A sliding table runs between two end stops, which also carry the ends of its drip cover. One design should serve both ends; 600 a year.

Datum: the base plate's top, on the table's centre line.
- M5 threads in the base at 64 mm left and right.
- Two rubber buffers, 15 mm across, on 10 mm long M4 studs, 23 mm left and right. They meet the table's edge, which lies 16 to 24 mm up.
- In a runaway the two buffers together push with about 850 N.
- The cover is 2 mm stainless sheet, its underside 26 mm up, bent down over the outer face with a 2 mm inner radius. M4 screws hold it at 52 mm left and right, 14 mm up, on the front stop, and from above at 42 mm on the rear one.
- Side walls run from one stop to the other; their outer faces are 150 mm apart.

The stop is a bar of 6061, 150 x 12 x 26 mm, milled from flat stock and anodised. It closes the ends of the side walls and carries the cover at its height. Both ends' threads are in every block, so one part fits front and rear.

The buffers sit 18 mm up. They cover the table's edge, and their tops stay 0.5 mm under the cover.

At 850 N the block wants to tip about its foot: 850 × 18 / 6 puts 1,275 N on each M5 screw, well within its preload. Between the screws it bends at about 36 MPa beside the buffer holes. The screw heads are sunk 10 mm, which clears the cover.

Both top edges have a 2 x 2 mm rebate, so the bend's inner radius doesn't hold the cover off. The threads through the side are tapped in a jig.

The part in FreeCAD (millimetres):

```python
"""Y end block. Its top edges are rebated for the cover's bend."""

import FreeCAD as App
import Part
from FreeCAD import Vector

BACK = Vector(0, 1, 0)
DOWN = Vector(0, 0, -1)


def both(size, about=0):
    return about - size, about + size


PITCH = {3: 0.5, 4: 0.7, 5: 0.8, 6: 1, 8: 1.25, 12: 1.75, 14: 2}
CLEAR = {3: 3.4, 4: 4.5, 5: 5.5, 6: 6.6, 8: 9}
COUNTERBORE = {3: 6.5, 4: 7.5, 5: 9.5, 8: 14.5}
END_BUFFER_X = 23
Y_COVER_HIGH = 28
Y_COVER_SCREWS, Y_COVER_SCREW_Z, Y_COVER_TOP_SCREWS = 52, 14, 42
Y_COVER_SHEET = 2
END_BLOCK, END_BLOCK_SCREWS, END_BLOCK_BUFFER_Z = (150, 12, Y_COVER_HIGH - Y_COVER_SHEET), 64, 18


def holes(diameter, depth, points, way=DOWN):
    return [Part.makeCylinder(diameter / 2, depth, p, way) for p in points]


def blind_threads(size, depth, points, way=DOWN):
    """Tapped holes, with the tap drill's hole three pitches further."""
    return (holes(size, depth, points, way)
            + holes(size - PITCH[size], depth + 3 * PITCH[size], points, way))


def counterbores(size, thick, points, left, way=DOWN):
    return (holes(CLEAR[size], thick, points, way)
            + holes(COUNTERBORE[size], thick - left, points, way))


length, width, high = END_BLOCK
end = Part.makeBox(length, width, high, Vector(-length / 2, -width / 2, 0))

cuts = []
for y in both(width / 2):
    cuts.append(Part.makeBox(length, 2 * Y_COVER_SHEET, Y_COVER_SHEET,
                             Vector(-length / 2, y - Y_COVER_SHEET, high - Y_COVER_SHEET)))
cuts += counterbores(5, high, [Vector(x, 0, high) for x in both(END_BLOCK_SCREWS)], left=16)
cuts += blind_threads(4, 9, [Vector(x, 0, high) for x in both(Y_COVER_TOP_SCREWS)])
cuts += holes(4, width, [Vector(x, -width / 2, Y_COVER_SCREW_Z) for x in both(Y_COVER_SCREWS)], BACK)
cuts += holes(4, width, [Vector(x, -width / 2, END_BLOCK_BUFFER_Z) for x in both(END_BUFFER_X)], BACK)

for tool in cuts:
    end = end.cut(tool)

result = end.removeSplitter()
Part.show(result)
```
